We need the outer tube of a spring-loaded vacuum cup holder, 10,000 a year. It hangs in a robot's tool plate and houses a sliding shaft. Heights run up from its lower face.

- Plate: 14.5 mm hole. Two M14x1 nuts, tightened to 6 N m, set anywhere from 13 to 43 mm.
- Guide ring: 13.97 mm outside, 0 to 8.5 mm, pushed up against a shoulder. A radial M2.5 screw at 3 mm holds it; the screw's 4.5 mm head seats 7.8 mm from the axis.
- Shaft: 9.95 mm thick up to 29.5 mm at full stroke, with a 7.95 mm stem above. This part guides the stem above the spring, against 10 N sideways.
- Spring: 9.4 mm outside, pushing up at 39.5 mm with up to 4.9 N.
- Return stop: a flat shoulder, 9.5 mm across, lands at 44.5 mm. Under it hangs a 7.7 x 0.5 mm gasket, up to 0.3 mm off centre; the stem ends at 44 mm.

Mass matters. Indoors, 0 to 60 °C.

Low mass and a long thread point to aluminium 6061-T6, turned from round bar and nickel plated. All main bores step down from the lower end: 14 mm H7 for the ring, 10.3 mm round shaft and spring, 8 mm H7 for the stem. Seat and guide can so be finished in one chucking, which keeps them in line.

The nuts pull about 2,140 N at 6 N m. Between the thread's root and the 10.3 mm bore there are 45 mm², so the tube sees 48 MPa.

The collar is 16 mm across, which leaves 1 mm of wall round the ring. A 0.2 mm spot face gives the screw's head a flat seat.

The top wall gives the stem 3.9 mm of guide. Above it, a recess 8.4 mm wide and 0.7 mm deep clears the gasket even when that sits 0.3 mm off centre. The raised ring round the recess, out to 9.5 mm, takes the return stop on 15.5 mm².

The model, in CadQuery:

```python
"""Body. Origin: the collar's underside. The screw's hole faces +x."""

from math import radians, tan
import cadquery as cq

EDGE = 0.2  # broken edges
LEAD_IN = 0.3  # chamfers where one piece enters another
DRILL_POINT = 140  # the cone that a carbide drill leaves
GASKET_T = 0.5
BODY_L = 44
MOUNT_D = 14
MOUNT_CHAMFER = 0.8
COLLAR_D, COLLAR_H = 16, 10
RELIEF_D, RELIEF_W = 12.6, 1.6
STOP_D, STOP_H = 9.5, 0.5  # the raised face on which the fitting's shoulder ends the return stroke
CHAMBER_D = 10.3  # round the spring, and clear of the shaft
TOP_GUIDE_D, TOP_WALL = 8, 4.5  # upper guide, H7
GASKET_ROOM_D, GASKET_ROOM_DEPTH = 8.4, GASKET_T + 0.2  # drilled recess over the guide: the gasket may be clamped off centre on its thread
STOPPER_SEAT_D, STOPPER_H = 14, 8.5  # H7
SCREW_Z = 3  # over the collar's underside
SCREW_HOLE_D, SPOT_FACE_D, SPOT_FACE_DEPTH = 2.8, 4.7, 0.2


def point_length(d):
    """Length of a drill's point."""
    return d / 2 / tan(radians(DRILL_POINT / 2))


collar, mount, relief, stop = COLLAR_D / 2, MOUNT_D / 2, RELIEF_D / 2, STOP_D / 2
seat, chamber, guide = STOPPER_SEAT_D / 2, CHAMBER_D / 2, TOP_GUIDE_D / 2
ceiling, top = BODY_L - TOP_WALL, BODY_L + STOP_H
room, room_z = GASKET_ROOM_D / 2, top - GASKET_ROOM_DEPTH

section = [
    (seat + LEAD_IN, 0),
    (collar - EDGE, 0),
    (collar, EDGE),
    (collar, COLLAR_H - EDGE),
    (collar - EDGE, COLLAR_H),
    (relief, COLLAR_H),
    (relief, COLLAR_H + RELIEF_W),
    (mount, COLLAR_H + RELIEF_W + mount - relief),
    (mount, BODY_L - MOUNT_CHAMFER),
    (mount - MOUNT_CHAMFER, BODY_L),
    (stop, BODY_L),
    (stop, top),
    (room, top),
    (room, room_z),
    (guide, room_z - point_length(GASKET_ROOM_D - TOP_GUIDE_D)),
    (guide, ceiling + LEAD_IN),
    (guide + LEAD_IN, ceiling),
    (chamber, ceiling),
    (chamber, STOPPER_H + LEAD_IN),
    (chamber + LEAD_IN, STOPPER_H),
    (seat, STOPPER_H),
    (seat, LEAD_IN),
]
body = cq.Workplane("XZ").polyline(section).close().revolve(360, (0, 0), (0, 1))

body = (
    body.copyWorkplane(cq.Workplane("YZ", origin=(collar, 0, 0)))
    .pushPoints([(0, SCREW_Z)])
    .cboreHole(SCREW_HOLE_D, SPOT_FACE_D, SPOT_FACE_DEPTH, depth=collar)
)

result = body
```
